- Keeps the inner rings of two ball bearings apart on a robot's wheel axle.
- The facing ring ends are 69.4 mm apart.
- Axle: 25.01 under the bearings, 24.8 between them.
- The inner rings are 33.6 across at their faces. The spacer must not touch the outer rings or seals beyond that.
- An M10 class 8.8 bolt in the axle's end clamps rings and spacer together with about 27 kN.
- It turns with the axle at up to 48 rpm, in a closed housing.
- Both ends must be square, or the clamping bends the axle.
- 14,400 a year.

The spacer only sees compression, so plain S235 tube will do, provided the ends are square. I part it from drawn tube and face both ends to 69.4 mm.

The outside is 31.75 mm, which stays 0.9 mm inside the edge of the inner rings. The 25.4 mm bore slides over the 25.01 mm bearing seats without a fit to hold. Neither diameter needs cutting.

A 0.3 mm chamfer on all four edges keeps burrs off the ring faces. That leaves 231 mm² of end face, but the rings' bores have 1 mm corners of their own, so they touch it only from 27 mm to 31.15 mm across. On those 190 mm², 27 kN gives 142 MPa, 60% of the yield stress. Zinc plating protects it in storage and in the housing.

The part in OpenSCAD (millimetres):

```openscad
// Bearing spacer.

$fn = 96;

DOUBLE_ROW_W = 20.6;
BEARINGS_AT = [-5, 85];
SPACER_AT = BEARINGS_AT[0] + DOUBLE_ROW_W;
SLEEVE_D = 31.75;
SLEEVE_BORE = 25.4;
SLEEVE_EDGE = 0.3;
SPACER_L = BEARINGS_AT[1] - SPACER_AT;

module spacer(diameter, bore, length, edge) {
    r_out = diameter / 2;
    r_in = bore / 2;

    // half section, with all four edges chamfered
    rotate_extrude()
        polygon([
            [r_in + edge, 0],
            [r_out - edge, 0],
            [r_out, edge],
            [r_out, length - edge],
            [r_out - edge, length],
            [r_in + edge, length],
            [r_in, length - edge],
            [r_in, edge]
        ]);
}

spacer(SLEEVE_D, SLEEVE_BORE, SPACER_L, SLEEVE_EDGE);
```
